- Outer shell of a toy robot's right forearm; an inner shell closes on it. Datum: the elbow axis at the seam, with the forearm pointing forward.
- The upper arm ends in a tongue, 18 mm wide and rounded to 10 mm radius. Its outer face is 4.5 mm outboard of the seam, and its bore there is 6.25 mm.
- The elbow swings from 5° above level to 75° below, and must stop at both ends.
- Screws, 2.6 mm, come through the inner shell at the datum and 38 mm ahead of it.
- The fist turns in the front end on an 11 mm journal. Its 14 mm flange lies 48.8 to 50.4 mm ahead of the datum.
- Behind the flange, at 47.2 mm, a rubber ring of 1.5 mm cord sits on an 8.5 mm neck and brakes the wrist.
- A child may pull the hand with 20 N, 66 mm from the elbow.
- 100,000 a year.

Closing this shell should assemble elbow and wrist at once, so it carries half of each. It is ABS, 1.6 mm thick, moulded in two plates that part at the seam.

At the elbow a post, 5.9 mm at its tip, enters the tongue's bore. A screw runs into the post along the pivot, so the joint needs no separate pin. A cross of ribs round the post stands 0.2 mm from the tongue and keeps it from drifting sideways. The opening for the tongue ends in two flanks, which are the stops. At the full pull the lower one takes up to 20 × 66 / 10 = 132 N, and a rib backs it. The flanks lean, so the mould shuts there without scuffing.

At the front the end wall holds the fist's flange. Behind it a bulkhead has an 11 mm seat, which leaves the 1.5 mm cord 1.25 mm of room and squeezes it by a sixth. Ramps at the seam keep the ring from being pinched.

The model, in FreeCAD:

```python
"""Right forearm outer."""

import math
import FreeCAD as App
import Part
from FreeCAD import Vector

WALL = 1.6
DRAFT, PIN_DRAFT = 0.7, 0.55
SHUT_OFF = 3  # draft where the mould's halves slide shut on each other
LEAD_IN = 0.3
PLAY = 0.1  # round a trapped piece
SLIDE = 0.25
PILOT_D, BOSS_D = 2.1, 5.2
SPIGOT = 1  # a boss enters the other half by this
ARM_X = 64
WRIST_Y = -52
WRIST_RING, WRIST_RING_Y = (8.5, 1.5), -47.2
RING_GAP = {2: 1.6, 1.5: 1.25}  # the room that each cord gets
TONGUE_X, TONGUE_W, TONGUE_R = 59.5, 18, 10
ELBOW_PIN_D, ELBOW_RANGE = 6, (-5, 75)  # below level
FOREARM = [(12, -16.7, 13, -10.5, 6, 2), (4, -17.7, 17, -13.5, 12, 4.5), (-18, -18, 19, -17, 15, 7), (-47, -12.5, 13, -12, 11.5, 4.5), (WRIST_Y, -11.3, 11.3, -11, 10.8, 4)]
FOREARM_FIN = [(19, 13, 5), (19, 13, -3), (21, 2, 9), (21, 2, -8), (21, -18, 8), (21, -18, -7), (17, -36, 3.5), (17, -36, -2.5)]
FOREARM_DISC_Y, WRIST_D = -25, 11
FOREARM_SCREW = (-38, 0)


def polygon(points):
    return Part.Face(Part.makePolygon(points + points[:1]))


def facets(points):
    """The convex, faceted solid round the points."""
    points = [Vector(*p) for p in dict.fromkeys(map(tuple, points))]
    faces = {}
    for i, a in enumerate(points):
        for j in range(i):
            for k in range(j):
                normal = (points[j] - a).cross(points[k] - a)
                if normal.Length < 1e-6:
                    continue
                normal.normalize()
                level = normal.dot(a)
                heights = [normal.dot(p) - level for p in points]
                if min(heights) < -1e-6 and max(heights) > 1e-6:
                    continue  # points on both sides
                flat = tuple(n for n, h in enumerate(heights) if abs(h) <= 1e-6)
                if flat in faces:
                    continue
                ring = [points[n] for n in flat]
                middle = Vector()
                for p in ring:
                    middle = middle + p * (1 / len(ring))
                u = (ring[0] - middle).normalize()
                v = normal.cross(u)
                ring.sort(key=lambda p: math.atan2((p - middle).dot(v), (p - middle).dot(u)))
                faces[flat] = polygon(ring)
    return Part.Solid(Part.Shell(list(faces.values())))


def shrunk(points, by):
    """The points drawn in, so that their box is smaller all round."""
    spans = [(min(v), max(v)) for v in zip(*points)]
    return [[v + by * (1 - 2 * (v - low) / (high - low)) for v, (low, high) in zip(p, spans)] for p in points]


def swollen(solid, radius):
    """The solid grown all round, which rounds its edges."""
    return Part.Solid(solid.makeOffsetShape(radius, 1e-4, inter=True, join=0))


def softened(points, radius, inset=0.0):
    """A faceted solid whose edges are all rounded, inset all round. Inside a wall they keep at least half of it as their radius."""
    radius = max(radius, 1.5 * inset)
    return swollen(facets(shrunk(points, radius)), radius - inset)


def rooted(points, axis=1, root=0.0):
    """The points of an armour plate, and its drafted root on the parting."""
    middle = [sum(p[i] for p in points) / len(points) for i in range(3)]
    spread = lambda p, i: p[i] + math.copysign(0.03 * abs(p[axis] - root), p[i] - middle[i])
    return points + [tuple(root if i == axis else spread(p, i) for i in range(3)) for p in points]


def spot(axis, at, level):
    """A point from its two other coordinates, in the order x, y, z, and its level on the axis."""
    return Vector(*at[:"xyz".index(axis)], level, *at["xyz".index(axis):])


def grown(outline, by):
    turn = math.copysign(1, sum(a[0] * b[1] - a[1] * b[0] for a, b in zip(outline, outline[1:] + outline[:1])))
    normals = [Vector(b[1] - a[1], a[0] - b[0], 0).normalize() * turn for a, b in zip(outline, outline[1:] + outline[:1])]
    moved = []
    for p, m, n in zip(outline, normals[-1:] + normals, normals):
        step = (m + n) * (by / (1 + m.dot(n)))
        moved.append((p[0] + step.x, p[1] + step.y))
    return moved


def block(axis, outline, start, end, draft=DRAFT):
    """A prism of this outline at start, which narrows toward end by the draft (widens, if that is negative)."""
    low = [spot(axis, p, start) for p in outline]
    high = [spot(axis, p, end) for p in grown(outline, -abs(end - start) * math.tan(math.radians(draft)))]
    sides = [polygon([low[k - 1], low[k], high[k], high[k - 1]]) for k in range(len(low))]
    return Part.Solid(Part.Shell([polygon(low), polygon(high), *sides]))


def square(u0, u1, v0, v1):
    return [(u0, v0), (u1, v0), (u1, v1), (u0, v1)]


def rib(axis, u0, u1, v0, v1, start, end):
    """A rib whose free edge is at start, and which thickens toward its root."""
    return block(axis, square(u0, u1, v0, v1), start, end, -DRAFT)


def peg(axis, at, d, start, end, draft=DRAFT):
    """A round of diameter d at start, which narrows toward end by the draft."""
    foot, length = spot(axis, at, start), abs(end - start)
    way = spot(axis, at, end) - foot
    if draft:
        body = Part.makeCone(d / 2, d / 2 - length * math.tan(math.radians(draft)), length, foot, way)
    else:
        body = Part.makeCylinder(d / 2, length, foot, way)
    return body.rotated(foot, way, 37)  # keeps the seam off the parting


def turned(profile, origin, way):
    """A solid of revolution from (radius, place) pairs that begin and end on the axis."""
    way = Vector(way).normalize()
    out = Vector(0, 1, 0) if abs(way.y) < 0.5 else Vector(1, 0, 0)
    points = [origin + out * r + way * h for r, h in profile]
    return polygon(points).revolve(origin, way, 360).rotated(origin, way, 37)


def bore(axis, at, d, start, end, draft=0.0):
    """A hole with a lead-in at its mouth, which lies at start; it narrows toward end by the draft."""
    r, length = d / 2, abs(end - start)
    profile = [(0, -1), (r + LEAD_IN, -1), (r + LEAD_IN, 0), (r, LEAD_IN), (r - length * math.tan(math.radians(draft)), length), (0, length)]
    return turned(profile, spot(axis, at, start), spot(axis, (0, 0), end - start))


def octagons(stations):
    """Corner points of bevelled sections along y, with a slight ridge on the parting for draft."""
    points = []
    for y, x0, x1, z0, z1, c in stations:
        points += [(0, y, z1 + 0.3), (0, y, z0 - 0.3)]
        points += [(x0 + c, y, z1), (x0, y, z1 - c), (x0, y, z0 + c), (x0 + c, y, z0)]
        points += [(x1 - c, y, z1), (x1, y, z1 - c), (x1, y, z0 + c), (x1 - c, y, z0)]
    for (y, _, _, z0, z1, _), way in ((stations[0], 1), (stations[-1], -1)):
        points += [(0, y + way * 0.3, z0), (0, y + way * 0.3, z1)]
    return points


def forearm_skin(inset=0.0):
    return softened(octagons(FOREARM), 4, inset).fuse(softened(rooted(FOREARM_FIN, 0, 3), WALL, inset))


def boss(axis, at, start, end, d=BOSS_D, hole=PILOT_D):
    """A bored boss whose tip is at start."""
    way = math.copysign(1, end - start)
    return peg(axis, at, d, start, end, -DRAFT).cut(peg(axis, at, hole, start, start + way * 9.5 * hole, PIN_DRAFT))


def spigots(axis, places):
    r = BOSS_D / 2 - PLAY
    profile = [(0, 0), (r, 0), (r, SPIGOT - LEAD_IN), (r - LEAD_IN, SPIGOT), (0, SPIGOT)]
    return [turned(profile, spot(axis, at, 0), spot(axis, (0, 0), -1)).cut(bore(axis, at, PILOT_D, -SPIGOT, 1)) for at in places]


def forearm_openings():
    """The fork for the upper arm, whose two ends are the elbow's stops, and the bores for the wrist and its ring."""
    def flank(drop, way, along):
        a = math.radians(drop)
        return along * math.sin(a) + way * TONGUE_R * math.cos(a), along * math.cos(a) - way * TONGUE_R * math.sin(a)

    up, down = ELBOW_RANGE
    fork = [flank(up, -1, 30), flank(up, -1, 4), (-11.5, -4), (-6, -11), flank(down, 1, -3), flank(down, 1, 30), (30, 30)]
    reach = TONGUE_X - ARM_X + TONGUE_W / 2 + 0.5
    r = WRIST_RING[0] / 2 + RING_GAP[WRIST_RING[1]]
    ring_seat = peg("y", (0, 0), 2 * r, WRIST_RING_Y - 1.5, WRIST_RING_Y + 2, 0)
    ramps = block("y", [(-1, -r - 0.9), (3, 1 - r), (3, r - 1), (-1, r + 0.9)], WRIST_RING_Y - 1.4, WRIST_RING_Y + 1.9, 0)  # lead the ring in
    flare = (ARM_X - TONGUE_X + TONGUE_W / 2 + 0.5) * math.tan(math.radians(SHUT_OFF))  # toward the seam, where both halves are alike
    lean = math.degrees(math.atan(flare / reach))
    return [block("x", grown(fork, flare * (1 + 1 / reach)), -1, reach, lean), peg("y", (0, 0), WRIST_D + SLIDE, WRIST_Y - 2, WRIST_Y + 2.5, 0), ring_seat, ramps]


def make_left_forearm_outer():
    cheek = TONGUE_X - ARM_X + TONGUE_W / 2 + 0.2
    places, wall = [(0, 0), FOREARM_SCREW], 19.8
    discs = [turned([(0, 13.3), (r + 0.5, 13.3), (r, top), (0, top + 0.4)], Vector(0, FOREARM_DISC_Y, 0), Vector(0, -0.12, 1)).translated(Vector(0, 1.7, 0)) for r, top in ((8.5, 15.2), (5.5, 15.9))]
    stop = rib("x", 6, 13, -16, -6, -1, 20)  # backs the lower end of the fork
    bulkhead = rib("x", WRIST_RING_Y - 1, WRIST_RING_Y + 1, -16, 16, -1, 20)
    half = forearm_skin().fuse(discs)
    half = half.cut(forearm_skin(WALL).cut([boss("x", FOREARM_SCREW, -SPIGOT, 40), stop, bulkhead]))
    half = half.common(Part.makeBox(60, 200, 200, Vector(0, -100, -100)))
    half = half.cut(forearm_openings())
    # pivot post, with a cross of ribs as its shoulder
    half = half.fuse([peg("x", (0, 0), ELBOW_PIN_D - 0.1, 0, wall, -DRAFT), rib("x", -5.5, 5.5, -0.6, 0.6, cheek, wall), rib("x", -0.6, 0.6, -5.5, 5.5, cheek, wall)])
    half = half.cut(peg("x", (0, 0), PILOT_D, 0, 18, PIN_DRAFT))
    return half.fuse(spigots("x", places)).removeSplitter()


part = make_left_forearm_outer()

result = part.mirror(Vector(0, 0, 0), Vector(1, 0, 0))
Part.show(result)
```
